A tiny valve lets mercury at about 1.1 bar into a glass capillary of 0.05 mm bore for some tenths of a second at a time, and the needle that shuts it is what we need, 400 a year. With the capillary's flat end as zero, its mouth is 1 mm across and 2 deep; above it hangs a PTFE hub with a blind hole of 1.45 mm, open at 3.5 and closed at 5.8, which carries the needle, lifts it by 0.25 mm and may stand up to 0.4 mm off centre. A spring presses it on the glass with a little over 1 N, many thousands of times.

The seat is the edge of the glass mouth, 1 mm across, so the needle closes it with a cone. The cone has about 44 degrees in all and touches the edge with its 1 mm circle exactly at zero. Its point is 0.2 mm wide and reaches 1 mm into the mouth; even 0.4 off centre it still enters and then centres itself.

Lifted 0.25, the cone leaves a ring about 0.1 mm wide, some 0.3 mm². The capillary's bore has 0.002 mm², so the glass alone sets the drop and small changes in lift don't matter.

The shank is 1.5 mm thick, 0.05 more than the hub's hole, and is pressed in to the hole's floor. PTFE grips it without glue, and the whole needle is 6.8 mm long.

Stainless 303 stands mercury. The needle is turned to its point, parted off and polished, so that it seals on glass without scratching it.

The part in CadQuery (millimetres):

```python
"""Needle, point down. The capillary's flat end, the brief's zero, lies at z = SEAT_Z = 8.5.
It is pushed to the floor of the PTFE hub; its cone shuts the capillary's mouth."""

import cadquery as cq

SEAT_Z = 8.5
NEEDLE_D = 1.5
NEEDLE_TOP = 14.3

r = NEEDLE_D / 2
needle = (
    cq.Workplane("XZ")
    .polyline([
        (0, SEAT_Z - 1),
        (0.1, SEAT_Z - 1),
        (r, SEAT_Z + (r - 0.5) / 0.4),
        (r, NEEDLE_TOP),
        (0, NEEDLE_TOP),
    ])
    .close()
    .revolve(360, (0, 0), (0, 1))
    .faces(">Z")
    .edges()
    .chamfer(0.2)
)

result = needle
```
